- Keeps the heat of a toaster's chamber out of the cover above it.
- Lies on a flat steel roof, 271 mm wide between upturned side edges and 380 mm long between its front and rear bends.
- Datum: the middle of the roof's width, 191 mm behind the front bend. Two 4 mm studs stand 100 mm ahead of it and 100 mm behind it, 13.5 mm high.
- Three rivet ends on each side, 155 mm apart, stand 2.4 mm in from the upturned edges, 6 to 13 mm above the roof.
- The cover is 62 mm above the roof. Cooling air needs at least 40 mm of that.
- A heater at about 800 °C (estimate) faces the roof from below. Its 8 mm rods lie 38 mm apart, their middles 14 mm under the steel.
- 1,500 a year.

With a heater at 800 °C under the roof, common felt or foam is out. This is foil-faced glass-fibre felt rated for 750 °C, 10 mm thick, which leaves 52 mm for the air. The rating may lie below the heater's 800 °C because the felt touches only the roof. Right over a rod, the rods fill about 0.37 of what the roof sees. With the rest of the chamber at 550 °C, a high guess, and no heat lost upward, the roof reaches (0.37 × 1073⁴ + 0.63 × 823⁴)^¼ = 940 K, or about 670 °C.

The blanket is 264 mm wide. Each edge then lies 3.5 mm inside the roof's upturned edge and clears the rivet ends by about 1 mm, so it lies flat. At 360 mm long it stops about 10 mm short of both bends.

Two 5.5 mm holes drop over the 4 mm studs with room for a soft material's tolerance. A steel-rule die cuts outline and holes in one stroke. The outline is therefore a plain rectangle, with 5 mm corners that a bent rule can follow.

CAD program (FreeCAD, mm):

```python
"""Roof insulation."""

import FreeCAD as App
import Part
from FreeCAD import Vector

BLANKET, ROOF_PAD = 10, (360, 264)
PAD_STUDS = {"Roof-1": [(-100, 0), (100, 0)]}

length, width = ROOF_PAD
pad = Part.makeBox(length, width, BLANKET, Vector(-length / 2, -width / 2, 0))
upright = [e for e in pad.Edges if e.BoundBox.ZLength > BLANKET / 2]
pad = pad.makeFillet(5, upright)

holes = [
    Part.makeCylinder(5.5 / 2, BLANKET + 2, Vector(x, y, -1))
    for x, y in PAD_STUDS["Roof-1"]
]

result = pad.cut(holes)
Part.show(result)
```
